- Job: the pivot on which a belt-drive motor's base tilts, through 18° at most, when belts are tightened or changed. It otherwise stands still.
- Datum: the outer face of the cast housing wall; inward is positive.
- Housing: a 25 mm bore from 18 to 104 mm, interrupted by an open slot from 48.75 to 65.25 mm. In front of the bore a window takes away the wall's 18 mm.
- Motor base: two arms, 15.9 mm thick, bored 25 mm. One is centred 24 mm outside the wall, the other at 57 mm, in the slot. Each arm has a radial M8 set screw that bears on the shaft.
- Load: up to 4 kN across the shaft at the outer arm and 3 kN the opposite way at the inner one.
- Fitted by hand from outside, while nothing else stands there; later 130 mm stay free beyond the wall.
- Dry, dusty workshop air; 120 a year.

The outer arm is centred 24 + 18 = 42 mm outside the bore's mouth, so the shaft bends most where it enters the housing: 4,000 N × 42 mm on a 24.95 mm round gives 110 N/mm². Plain C45 bears that without heat treatment.

A straight pin does the whole job. The two set screws hold it in the arms, so it needs no head, groove or thread, and it turns in the housing. I make it 24.95 mm across: 0.05 mm of play lets it slide by hand through four bores in line, yet keeps the belts true.

At 145 mm long it stands 6 mm out of the outer arm, where it can be gripped, and 3 mm out of the housing's inner end. Chamfers of 1.5 mm lead it from bore to bore. It is turned from each end and ground to size in one pass.

CAD program (FreeCAD, mm):

```python
"""Motor hinge shaft. It runs inward along +z from its outer end, z = 0, which lies 38 mm outside the wall."""

import FreeCAD as App
import Part
from FreeCAD import Vector

PLAY = 0.05  # running fits
HINGE_SHAFT_D = 25

od = HINGE_SHAFT_D - PLAY
length = 145
edge = 1.5

shaft = Part.makeCylinder(od / 2, length)
rims = [e for e in shaft.Edges if isinstance(e.Curve, Part.Circle)]
result = shaft.makeChamfer(edge, rims)

Part.show(result)
```
